Stop a battery from rattling in its case on the forearm cuff of a prosthetic hand. The soft lithium pack measures 50 by 34 by 16.7 mm and weighs 56 g. It lies on the case's floor between ribs that hold it sideways, and the flat lid closes 18.5 mm above that floor. The pack may swell slightly with age and must never be pressed by a hard edge. Its leads leave at one 34 mm end. Whatever holds it down should stay with the lid when that is taken off; 40 a year.

The gap over the pack is 18.5 - 16.7 = 1.8 mm. A 2.5 mm foam pad glued to the lid is squeezed by 0.7 mm, enough to hold 56 g still, and it can give further if the pack swells. A rigid rib would need a closer fit and could dent a soft cell.

The pad measures 40 by 28 mm. It stops 5 mm short of the pack's ends and 3 mm short of its sides, so it presses on the flat face only and stays off the leads. Corners of 3 mm radius peel less easily than sharp ones. It is cut flat from sheet by laser, with no tool to buy for 40 pieces.

The model, in CadQuery:

```python
"""Battery pad."""

import cadquery as cq

PACK_PAD = (40, 28, 2.5)

result = (
    cq.Workplane("XY")
    .box(*PACK_PAD, centered=(True, True, False))
    .edges("|Z")
    .fillet(3)
)
```
